The stem joins a balance's weighing pan to the carrier below it. Under normal loads it must sit as if solid, but give way when someone leans on the pan.

Heights are from the carrier's underside. The stem slides in two PTFE bushes of 5 mm bore, at 0 to 5 and 60 to 65. A spring of 5.6 mm inside diameter stands on a ledge at 12 and pushes the stem up with about 9 N, until something on the stem meets a fixed ring face at 33. The bore around spring and face is 8.5 mm. On overload the stem sinks 2.5 mm; the housing's floor is at -4.

The pan's hub has a tapered bore, 4.74 to 3.4 mm wide, between 79 and 85. It must centre itself there and lift off by hand.

Worst case: 10 N on the pan's rim, 40 mm off the axis. Spills may run down the stem. 3,000 a year.

Any wobble in the bushes shows at the pan, so fit and surface matter most. I turn the stem from 303 stainless, which resists spills, and grind it to 4.96 mm. That leaves 0.04 mm in the bushes.

It is 84.5 mm long. The lower end starts 0.5 mm inside the carrier, and after an overload it is still 2 mm above the housing's floor.

A collar turned on the stem would need thicker bar and get in the way of the grinding. A groove 3.2 mm in diameter takes a 0.6 mm clip instead. The spring pushes under the clip, and the clip's top meets the face at 33.

The groove is also the weakest section. 10 N at 40 mm is 400 N mm, carried by bushes 60 mm apart. About half of it reaches the groove, which gives 62 MPa, far below yield.

The top 7 mm taper to 3.4 mm, so the hub finds its centre without play.

The model, in OpenSCAD:

```openscad
// Pan stem. The carrier's underside is at z = 18, so each z here is 18 more than the brief's height.

$fn = 96;

STEM_D = 5;
STEM_PLAY = 0.04;
STEM_Z = 18.5;
SHOULDER_Z = 51;
CLIP_T = 0.6;
CONE = [[96, STEM_D - STEM_PLAY], [103, 3.4]];  // [z, diameter]

z0 = CONE[0][0];
z1 = CONE[1][0];
d1 = CONE[1][1];
r = CONE[0][1] / 2;
groove = SHOULDER_Z - CLIP_T;

// A piece of revolution about Z from the [radius, z] corners of its section.
module turned(points) {
    rotate_extrude()
        polygon(points);
}

turned([
    [0, STEM_Z],
    [r - 0.4, STEM_Z],
    [r, STEM_Z + 0.4],
    [r, groove - 0.1],
    [1.6, groove - 0.1],
    [1.6, SHOULDER_Z],
    [r, SHOULDER_Z],
    [r, z0],
    [d1 / 2, z1],
    [0, z1]
]);
```
